One piece holds two AA cells on a toy vehicle's deck and carries its switch in front. Datum: deck, centreline, and the face the switch parts sit on; x rearward.

- Cells: side by side, 7.75 off centre, 8.5 up; up to 14.5 diameter, 49.2 to 50.5 long. Front contacts touch at x 1.8. A rear spring, riveted (2 mm) 6 up, sits at x 54.8 and pushes 5 N a cell. Fingers must get cells out.
- Deck pilots: 2 mm, at x 13 and 43.
- Lever: 2.6 bore, 8.5 up, back at x −2.2.
- Level with it: 4 mm contact studs at ±8.2, and 2.2 mm cover screws at ±12.9, cover front inside at x −5.8.
- Contact strips: 1.5 holes at ±7.2, 5.7 above and below the pivot.
- Detent leaf: 24.6 long, x −5.6 to −2.7, ends 1.2 up, pressing down 4.5 N.
- Cover top: 17.1 up, 1.2 thick. The lever's slot in it is 12.2 wide and open to the rear, and must be shut up to x −1.
- Width: 38 at most.

50,000 yearly.

So many small parts meet here that moulding them all a seat in one ABS piece saves brackets. Floor and walls are 1.3 mm.

Each cell snaps under two lips, 13.3 mm from a central divider. The divider is 1 mm thick on a 2.2 mm foot, so it stays stiff while the outer wall springs. The walls are open below the lips. That lets the wall flex, lets a fingertip lift a cell, and lets the mould form the lips without side cores.

The front face carries a 2.4 mm pivot pin with a 3.2 mm shoulder that stops 0.3 mm short of the lever, two screw bosses, 4.1 mm holes for the studs and four 1.4 mm pegs for the contact strips. Two ledges below hold the detent leaf's loose ends.

Two 3.2 mm holes in the floor take the deck screws, low between the cells. One slide at each end forms the front details and the rear face.

The cells lie opposite ways, and a toy's battery box must show which, and their voltage. On a plain floor one cell is easily put in the wrong way round, and the two then give 0 V instead of 3. So the floor has a small outline of a cell sunk 0.3 mm under each, with 1.5 V in it and a + and a − at its ends, the right-hand cell's + in front. That leaves 1 mm of floor under the lines, and the core that forms the bay forms them too.

The model, in build123d:

```python
"""Battery holder. Here x = 0 is the cover's front; the face that the switch parts sit on is at x = 7."""

from math import atan2, cos, degrees, radians, tan
from build123d import *

DRAFT = 0.6
LEAD_IN = 0.3
WOOD_CLEAR = 3.2
PLASTIC_PILOT = 1.75
CELL_Y = 7.75
CELL_Z = 8.5
HOLDER_FROM, HOLDER_TO, HOLDER_W, HOLDER_WALL = 7, 63.1, 33, 1.3
BAY_START, BAY_END = HOLDER_FROM + HOLDER_WALL, HOLDER_TO - HOLDER_WALL
HOLDER_SIDE, HOLDER_BEVEL, EAR_H, EAR_TOP, EAR_NOTCH = 14, 4, 18.3, 8.4, 14.8
CLIP_XS, CLIP_L, CLIP_H = (23, 49), 12, 1
LIP_L, LIP_Y, LIP_Z = 6, 13.8, 12.4  # 13.3 from the divider, at 7.6 N/mm a lip: about 3 N on a cell of 13.7 and 9 N on one of 14.5
WINDOW_POST = 1  # the side walls are open under the lips up to this far from each end, so they spring, and a fingertip can lift a cell
DIVIDER_L, DIVIDER_T, DIVIDER_FOOT, DIVIDER_KNEE = 22, 1, 2.2, 6.5
HOLDER_SCREW_XS = (20, 50)
MARK_DEPTH, MARK_LINE = 0.3, 0.5
MARK_LINES = [  # polarity mark, from the cell's middle, x toward its plus: outline, minus, plus, and 1.5
    [(-13, -3), (13, -3), (13, -1.2), (14, -1.2), (14, 1.2), (13, 1.2), (13, 3), (-13, 3), (-13, -3)],
    [(-11, 0), (-9, 0)],
    [(9, 0), (11, 0)], [(10, -1), (10, 1)],
    [(-5.5, 1.7), (-4.9, 1.7), (-4.9, -1.7)], [(-3.6, -1.7), (-3.6, -1.7)],
    [(-0.4, 1.7), (-2.2, 1.7), (-2.2, 0.2), (-0.4, 0.2), (-0.4, -1.7), (-2.2, -1.7)],
]
MARK_V = [(2, 1.95), (3.4, -1.95), (4, -1.95), (5.4, 1.95), (4.8, 1.95), (3.7, -1.1), (2.6, 1.95)]
COVER_H = 17.1
COVER_WALL = 1.2
SWITCH_SCREW_Y, SWITCH_BOSS_D = 12.9, 4.4
THROW, SLOT_X = 28, (2.6, 6)
LEVER_X = (2.8, 4.8)
LEVER_T = 2.7
SLOT_L = 2 * ((COVER_H - CELL_Z) * tan(radians(THROW)) + LEVER_T / 2 / cos(radians(THROW)))
PIVOT_D = 2.4
PIVOT_SHOULDER = 3.2
LEVER_FLOAT = 0.3
DETENT_X = (1.4, 4.3)
DETENT_L = 24.6
DETENT_SPAN = 22
DETENT_Z = 1.2
LEDGE_STOP, LEDGE_H, LEDGE_PLAY = 1.2, 2.6, 0.1
POLE_Y = 8.2
POLE_D = 4
POLE_PLAY = 0.1
CONTACT_PEG = (7.2, 5.7)
CONTACT_PEG_D = 1.4
CONTACT_PEG_H = 1
BRIDGE_RIVET_Z = 6
BRIDGE_RIVET_D = 2


def lean(height):
    """What the draft takes off a wall of that height."""
    return abs(height) * tan(radians(DRAFT))


def span(a, b):
    """Middle and length of the stretch from a to b."""
    return (a + b) / 2, abs(b - a)


ON_BASE = (Align.CENTER, Align.CENTER, Align.MIN)
HANGING = (Align.CENTER, Align.CENTER, Align.MAX)


def lip_windows():
    """Openings under the lips, through which the mould forms them."""
    flare = LIP_Z * tan(radians(3))
    with BuildPart() as windows:
        for middle, length in (span(BAY_START + WINDOW_POST, CLIP_XS[0] + LIP_L / 2), span(CLIP_XS[1] - LIP_L / 2, BAY_END - WINDOW_POST)):
            with BuildSketch():
                with Locations([(middle, side * (LIP_Y + 3)) for side in (-1, 1)]):
                    Rectangle(length + 2 * flare, 6 + 2 * flare)
            extrude(amount=LIP_Z, taper=3)
    return windows.part


def holder_bay():
    """Room for two R6 (AA) cells."""
    half, rise, slope = HOLDER_W / 2, EAR_H - HOLDER_BEVEL, lean(EAR_H + 1)
    wall, bevel = half - HOLDER_WALL - lean(rise), HOLDER_BEVEL - 0.8
    with BuildPart() as bay:
        with BuildSketch(Plane.YZ.offset(HOLDER_FROM)):
            Polygon((0, HOLDER_WALL), (wall - bevel, HOLDER_WALL), (wall, HOLDER_WALL + bevel), (wall + lean(rise), HOLDER_SIDE + CLIP_H),
                    (half, HOLDER_SIDE + CLIP_H), (half, EAR_H + 1), (0, EAR_H + 1), align=None)
            mirror(about=Plane.YZ)
        extrude(amount=HOLDER_TO - HOLDER_FROM)
        with BuildSketch(Plane.XZ):
            Polygon((BAY_START, 0), (BAY_END, 0), (BAY_END + slope, EAR_H + 1), (BAY_START - slope, EAR_H + 1), align=None)
        extrude(amount=HOLDER_W, both=True, mode=Mode.INTERSECT)
        # the divider keeps each cell under its lips
        with BuildSketch(Plane.XY.offset(LIP_Z)):
            with Locations((span(*HOLDER_SCREW_XS)[0], 0)):
                Rectangle(DIVIDER_L, DIVIDER_T)
        extrude(amount=-LIP_Z, taper=-DRAFT, mode=Mode.SUBTRACT)
        with BuildSketch(Plane.XY.offset(HOLDER_WALL)):
            with Locations((span(*HOLDER_SCREW_XS)[0], 0)):
                Rectangle(DIVIDER_L + DIVIDER_FOOT - DIVIDER_T, DIVIDER_FOOT)
        extrude(amount=DIVIDER_KNEE - HOLDER_WALL, taper=degrees(atan2((DIVIDER_FOOT - DIVIDER_T) / 2, DIVIDER_KNEE - HOLDER_WALL)), mode=Mode.SUBTRACT)
    return bay.part


half = HOLDER_W / 2
ear_in, ear_out, rise = CELL_Y - EAR_TOP / 2, CELL_Y + EAR_TOP / 2, EAR_H - HOLDER_BEVEL
with BuildPart() as holder:
    # section: two octagons side by side
    with BuildSketch(Plane.YZ.offset(HOLDER_FROM)):
        Polygon((0, 0), (half - HOLDER_BEVEL, 0), (half, HOLDER_BEVEL), (half - lean(rise), HOLDER_SIDE + CLIP_H),
                (ear_out, EAR_H), (ear_in, EAR_H), (0, EAR_NOTCH), align=None)
        mirror(about=Plane.YZ)
    extrude(amount=HOLDER_TO - HOLDER_FROM)
    with Locations((HOLDER_FROM, 0, CELL_Z)):
        Box(HOLDER_WALL, 2 * ear_in, COVER_H - CELL_Z, align=(Align.MIN, Align.CENTER, Align.MIN))
    add(holder_bay(), mode=Mode.SUBTRACT)
    # the side walls are low, but for two clips beside each cell
    with BuildSketch(Plane.XZ):
        edges = [BAY_START, *(x + k * CLIP_L / 2 for x in CLIP_XS for k in (-1, 1)), BAY_END]
        for a, b in zip(edges[::2], edges[1::2]):
            Polygon((a, HOLDER_SIDE + CLIP_H), (a + CLIP_H, HOLDER_SIDE), (b - CLIP_H, HOLDER_SIDE), (b, HOLDER_SIDE + CLIP_H), align=None)
    extrude(amount=HOLDER_W, both=True, mode=Mode.SUBTRACT)
    # lips that snap over the cells
    for x in CLIP_XS:
        with BuildSketch(Plane.YZ.offset(x)):
            Polygon((LIP_Y, LIP_Z), (half - 1, LIP_Z), (half - 1, HOLDER_SIDE + CLIP_H), (LIP_Y, LIP_Z + 0.6), align=None)
            mirror(about=Plane.YZ)
        extrude(amount=LIP_L / 2, both=True)
    add(lip_windows(), mode=Mode.SUBTRACT)
    with Locations([(x, 0, HOLDER_WALL) for x in HOLDER_SCREW_XS]):
        Hole(WOOD_CLEAR / 2)
    # polarity marks sunk in the floor: the right-hand cell (+y) has its plus in front, the other behind
    with BuildSketch(Plane.XY.offset(HOLDER_WALL)):
        with Locations([Pos(span(*HOLDER_SCREW_XS)[0], side * CELL_Y) * Rot(0, 0, 90 + 90 * side) for side in (-1, 1)]):
            for line in MARK_LINES:
                for a, b in zip(line, line[1:]):
                    (x, length), (y, height) = span(a[0], b[0]), span(a[1], b[1])
                    with Locations((x, y)):
                        Rectangle(length + MARK_LINE, height + MARK_LINE)
            Polygon(*MARK_V, align=None)
    extrude(amount=-MARK_DEPTH, mode=Mode.SUBTRACT)
    # front face: the lever's pivot, the cover's bosses, the poles' holes, the contacts' pegs and the tongue that shuts the cover's slot
    with Locations(Plane((HOLDER_FROM, 0, CELL_Z), x_dir=(0, 1, 0), z_dir=(-1, 0, 0))):
        Cylinder(PIVOT_SHOULDER / 2, HOLDER_FROM - LEVER_X[1] - LEVER_FLOAT, align=ON_BASE)
        Cylinder(PIVOT_D / 2, HOLDER_FROM - COVER_WALL - 0.2, align=ON_BASE)
        with Locations([(side * SWITCH_SCREW_Y, 0) for side in (-1, 1)]):
            length = HOLDER_FROM - COVER_WALL
            Cone(SWITCH_BOSS_D / 2, SWITCH_BOSS_D / 2 - lean(length), length, align=ON_BASE)
            with Locations((0, 0, -0.3)):
                Cylinder(PLASTIC_PILOT / 2, HOLDER_FROM, align=ON_BASE, mode=Mode.SUBTRACT)
        with Locations([(side * POLE_Y, 0) for side in (-1, 1)]):
            Cylinder((POLE_D + POLE_PLAY) / 2, HOLDER_WALL, align=HANGING, mode=Mode.SUBTRACT)
        with GridLocations(2 * CONTACT_PEG[0], 2 * CONTACT_PEG[1], 2, 2):
            Cone(CONTACT_PEG_D / 2, CONTACT_PEG_D / 2 - 0.1, CONTACT_PEG_H, align=ON_BASE)
    chamfer(holder.edges().filter_by(GeomType.CIRCLE).filter_by(lambda e: abs(e.radius - PIVOT_D / 2) < 0.01).sort_by(Axis.X)[0], LEAD_IN)
    # two ledges carry the ends of the detent spring
    tip, outside = DETENT_L / 2 + LEDGE_PLAY, DETENT_L / 2 + LEDGE_PLAY + LEDGE_STOP
    with BuildSketch(Plane.YZ.offset(HOLDER_FROM)):
        Polygon((DETENT_SPAN / 2, 0), (half - HOLDER_BEVEL, 0), (outside, outside - half + HOLDER_BEVEL), (outside, LEDGE_H), (DETENT_SPAN / 2, LEDGE_H), align=None)
        mirror(about=Plane.YZ)
    extrude(amount=DETENT_X[0] - HOLDER_FROM)
    with BuildSketch(Plane.XZ):
        Polygon((DETENT_X[0], DETENT_Z - 0.5), (DETENT_X[0] + 0.5, DETENT_Z), (DETENT_X[1] + LEDGE_PLAY, DETENT_Z), (DETENT_X[1] + LEDGE_PLAY, LEDGE_H), (DETENT_X[0], LEDGE_H), align=None)
    extrude(amount=tip, both=True, mode=Mode.SUBTRACT)
    with Locations((HOLDER_FROM, 0, COVER_H)):
        Box(HOLDER_FROM - SLOT_X[1], SLOT_L - 0.2, COVER_WALL - 0.2, align=(Align.MAX, Align.CENTER, Align.MAX))
    with BuildSketch(Plane.YZ.offset(BAY_END - 0.1)):
        with Locations((0, BRIDGE_RIVET_Z)):
            Circle((BRIDGE_RIVET_D + 0.1) / 2)
    extrude(amount=2 * HOLDER_WALL, mode=Mode.SUBTRACT)

result = holder.part
```
